- Holds the pin that ends a robot's swing about its upright axis, in a cast aluminium case.
- Datum: the upright axis and the floor of a notch in the case; x outward.
- Notch: from x = 73 mm outward, 55 mm wide, inner corners of 4 mm radius. M6 threads in its floor at x = 82, y = ±20.
- A surrounding wall lies 93.5 mm from the axis.
- Pin: 12 mm, soft steel, upright at x = 84, y = 0. It is replaced after a crash, so it must draw out upward.
- The moving stop passes from 30.5 mm above the floor and strikes sideways, along y.
- In a crash the pin bends at 15 kN; seat and case must survive.
- 4,000 a year.

The seat must outlast the pin and spread its 15 kN into soft aluminium. It is laser-cut from toughened 42CrMo4 plate, 20 mm thick; the holes are milled.

The blow lands 20.5 mm above the middle of the pin's hole. Pressure at the hole's mouth is then 15,000 / (12 × 20) + 6 × 307,500 / (12 × 20²) ≈ 450 MPa. Toughened steel bears that; cast aluminium would not.

The block fills the notch with 0.2 mm of play on each side, so the flanks take the force, not the screws: 15,000 / (11 × 20) = 68 MPa on average. Tipping pulls one M6 screw with about 307 / 0.047 = 6.5 kN.

Its outer face follows a 92.5 mm radius, inside the wall. The pin hole goes right through and has a lead-in, so a new pin slips in from above.

CAD program (CadQuery, mm):

```python
"""Stop seat. Drawn in the robot's frame: z is the upright axis, the notch's floor lies at z = 167, and outward is -x."""

import cadquery as cq

CLEAR = {3: 3.4, 4: 4.5, 5: 5.5, 6: 6.6, 8: 9, 10: 11, 12: 13.5}
LEAD_IN = 0.5
BASE_TOP = 192
PAD_REACH = 92.5
STOP_RADIUS = 84
STOP_PIN = 12
STOP_SEAT_TOP, STOP_SEAT_THICK, STOP_SEAT_PLAY = BASE_TOP - 5, 20, 0.2
STOP_SEAT_NOTCH_BACK, STOP_SEAT_NOTCH_WIDTH, STOP_SEAT_NOTCH_R = -73, 55, 4
STOP_SEAT_BOLTS = [(-82, -20), (-82, 20)]


def stop_seat_blank():
    """It fills the notch in the gear case, whose flanks take the blow."""
    floor = cq.Workplane("XY", origin=(0, 0, STOP_SEAT_TOP - STOP_SEAT_THICK))
    return (
        floor.center(STOP_SEAT_NOTCH_BACK - STOP_SEAT_PLAY - PAD_REACH / 2, 0)
        .rect(PAD_REACH, STOP_SEAT_NOTCH_WIDTH - 2 * STOP_SEAT_PLAY)
        .extrude(STOP_SEAT_THICK)
        .edges("|Z and >X")
        .fillet(STOP_SEAT_NOTCH_R)
        .intersect(floor.circle(PAD_REACH).extrude(STOP_SEAT_THICK))
    )


# Fitting bore, with a lead-in, and plain bolt holes
result = (
    stop_seat_blank()
    .faces(">Z")
    .workplane(origin=(0, 0, 0))
    .pushPoints([(-STOP_RADIUS, 0)])
    .cskHole(STOP_PIN, STOP_PIN + 2 * LEAD_IN, 90)
    .faces(">Z")
    .workplane(origin=(0, 0, 0))
    .pushPoints(STOP_SEAT_BOLTS)
    .hole(CLEAR[6])
)
```
